This is the floor of an electronics box on top of a robot's hull. Datum: x = 0 midway between the axles, y = 0 on the centre line; millimetres.

- Below are hull walls at y ±(31–34). Each has a 3 mm high tab at x 40–60, and takes M3 screws from above at x −11 and 75.
- Box sides: inner faces y ±46, outer ±49, slots at x 13–24 and 66.5–88. M3 screws enter through them at x 2.5 and 98.5.
- The sides start at x −24. There the hull walls step up 3 mm, just ahead of the floor's front edge, which must stay clear of them. The box's end walls stand on the floor, the rear one up to x 116.5.
- Controller: M2.5 screws at (97.5, 24.1), (96.3, −24.1), (45.5, 19.1) and (45.5, −8.9).
- Plugs must pass up from inside the hull, ahead of x 40, the largest 6.9 x 6.7. Others, 6.4 x 4.2, rise outside the hull near x 46.
- Load: 0.15 kg on the lid, plus light boards.

Everything in the box is located from this one plate, so its holes matter more than its strength. It is laser-cut from 3 mm MDF, 140 mm long and 92 wide between the box sides, with two tabs a side of different lengths.

The hull tabs enter slots with 0.2 mm of play and set the box's position; four 3.2 mm holes take the screws that hold it down. For the screws that come in sideways, cross-shaped slots in the edges each hold a captive nut, so no nut has to be held inside the box.

Plugs from the hull rise through two slots 37 x 9 mm, one on each side of the centre. The outer plugs have their own 12 x 6 mm slots at y = ±40, which leaves 2.9 mm of sheet beside the slots for the hull tabs. The controller's four holes are 2.7 mm.

The part in CadQuery (millimetres):

```python
"""Box floor."""

import cadquery as cq

SIDES = (-1, 1)
T = 3  # MDF
PLAY = 0.2  # of a tab in its slot
M3_HOLE = 3.2
M25_HOLE = 2.7
NUT_AF = 5.5
NUT_H = 2.4
NUT_DEPTH, SCREW_SLOT = 4.2, 8  # captive nut and screw slot, from a plate's edge
HULL_Y = 34  # half the outer width
BOX_FRONT = -24
DECK_SCREWS_X = (-11, 75)
DECK_TAB = (40, 60)
BOX_Y = 49
BOX_IN = BOX_Y - T
BOX_WALLS_X = (-19.3, 113.5)  # forward faces of the front and back walls
BOX_FLOOR_TABS, BOX_FLOOR_SCREWS_X = [(13, 24), (66.5, 88)], (2.5, 98.5)
DECK_SLOT_X, DECK_SLOT_Y, DECK_SLOT_W = (0, 37), 26, 9  # passes the plugs of the front motors and of the battery
REAR_WIRE_AT, REAR_WIRE_SLOT = (46, 40), (12, 6)  # passes a rear motor's plug
UNO_X = 111.5
UNO_HOLES = [(-13.97, 24.13), (-15.24, -24.13), (-66.04, 19.05), (-66.04, -8.89)]
BOARD_SCREWS = [(UNO_X + x, y) for x, y in UNO_HOLES]


def patch(xs, ys):
    """A plate between two x and two y."""
    return (
        cq.Workplane("XY")
        .moveTo(sum(xs) / 2, sum(ys) / 2)
        .rect(abs(xs[1] - xs[0]), abs(ys[1] - ys[0]))
        .extrude(T)
    )


def nut_slot(x, y, inward):
    """Cross-shaped pocket for an M3 nut, from an edge at (x, y) in the y direction inward (1 or -1)."""
    screw = patch((x - M3_HOLE / 2, x + M3_HOLE / 2), (y, y + inward * SCREW_SLOT))
    half = (NUT_AF + PLAY) / 2
    nut = patch(
        (x - half, x + half),
        (y + inward * NUT_DEPTH, y + inward * (NUT_DEPTH + NUT_H + PLAY)),
    )
    return screw.union(nut)


def both(half):
    return -half, half


floor = patch((BOX_FRONT + PLAY, BOX_WALLS_X[1] + T), both(BOX_IN))
for tab in BOX_FLOOR_TABS:
    floor = floor.union(patch(tab, both(BOX_Y)))
for s in SIDES:
    for x in BOX_FLOOR_SCREWS_X:
        floor = floor.cut(nut_slot(x, s * BOX_IN, -s))

floor = (
    floor
    # deck tabs and screws
    .pushPoints([(sum(DECK_TAB) / 2, s * (HULL_Y - T / 2)) for s in SIDES])
    .rect(DECK_TAB[1] - DECK_TAB[0] + PLAY, T + PLAY)
    .cutBlind(T)
    .pushPoints([(x, s * (HULL_Y - T / 2)) for s in SIDES for x in DECK_SCREWS_X])
    .circle(M3_HOLE / 2)
    .cutBlind(T)
    # wires
    .pushPoints([(REAR_WIRE_AT[0], s * REAR_WIRE_AT[1]) for s in SIDES])
    .slot2D(*REAR_WIRE_SLOT)
    .cutBlind(T)
    .pushPoints([(sum(DECK_SLOT_X) / 2, s * DECK_SLOT_Y) for s in SIDES])
    .slot2D(DECK_SLOT_X[1] - DECK_SLOT_X[0], DECK_SLOT_W)
    .cutBlind(T)
    # Arduino Uno R3
    .pushPoints(BOARD_SCREWS)
    .circle(M25_HOLE / 2)
    .cutBlind(T)
)

result = floor
```
